The panel in front of a pod's rider has a slot-shaped opening, and we want it closed with something dark that hides the wiring behind.

Heights are from the floor. The opening is 120 mm wide and 18 mm high, with 4 mm corners, centred on the panel at z 619. The panel is 2 mm aluminium sheet. Your part goes behind it and is bonded to its back before the panel is fitted. That back is flat from a bend at z 600 up to a frame tube, which touches the panel from z 634 upward.

Expect only a wiping cloth and a finger's push. Indoor use, 60 a year.

A flat piece of dark acrylic does the job. It is laser cut from 2 mm sheet, and the laser leaves a clean edge that needs no further work.

It must overlap the opening to be glued, and the height is tight. The panel's back is flat for only 34 mm between the bend and the tube. I make the window 28 mm high, which gives a 5 mm glue margin above and below. Its top edge then stops 1 mm short of the tube, and its lower edge 5 mm above the bend. Sideways nothing is in the way, so the margin there is 8 mm and the window is 136 mm wide.

A finger's push from the front loads the glue in peel. The opening is only 18 mm high, so the push goes mostly into the 5 mm margins just above and below the finger, and the wider ends help only close to them. If 50 N falls on 20 mm of both margins, the glue sees 50 / (2 x 20 x 5) = 0.25 MPa on average. Peel makes that several times higher at the opening's edge, which a toughened structural glue still holds. The corners have a 4 mm radius, like the opening's.

CAD program (build123d, mm):

```python
"""Panel window. Bonded behind the shield panel's opening."""

import math
from build123d import *

REAR = (0, 1, 0)
PANEL = 2
SHIELD_LOW = 245
SILL = 662
SHIELD_EDGE = ((84, SHIELD_LOW), (84, 420), (118, 600), (118, SILL))
SILL_BACK = SHIELD_EDGE[-1][0]
PANEL_WINDOW, PANEL_WINDOW_Z = (120, 18), 619  # the dark window under the sill, on the rider's side
LENS_T = 2


def outline(points, radius=0):
    """A sketch through corners (u, v) or (u, v, radius)."""
    corners, spans = [Vector(p[0], p[1]) for p in points], []
    for k, (p, at) in enumerate(zip(points, corners)):
        r, back, on = p[2] if len(p) > 2 else radius, (corners[k - 1] - at).normalized(), (corners[(k + 1) % len(points)] - at).normalized()
        half = math.radians(back.get_angle(on)) / 2
        spans.append((at + back * (r / math.tan(half)), at + (back + on).normalized() * (r / math.sin(half) - r), at + on * (r / math.tan(half))) if r else (at,))
    edges = []
    for span, following in zip(spans, spans[1:] + spans[:1]):
        edges += [Edge.make_three_point_arc(*span)] if len(span) == 3 else []
        edges += [Edge.make_line(span[-1], following[0])] if (span[-1] - following[0]).length > 1e-5 else []
    return Face(Wire(edges))


def oblong(u, v, w, h, radius=0):
    return outline([(u + a * w / 2, v + b * h / 2) for a, b in ((-1, -1), (1, -1), (1, 1), (-1, 1))], radius)


def along_y(sketch, y0, y1, mode=Mode.ADD):
    """Extrudes a sketch in (x, z)."""
    extrude(Plane.XZ.offset(-y0) * sketch, amount=y1 - y0, dir=REAR, mode=mode)


with BuildPart() as p:
    along_y(oblong(0, PANEL_WINDOW_Z, PANEL_WINDOW[0] + 16, PANEL_WINDOW[1] + 10, 4), SILL_BACK - PANEL - LENS_T, SILL_BACK - PANEL)

result = p.part
```
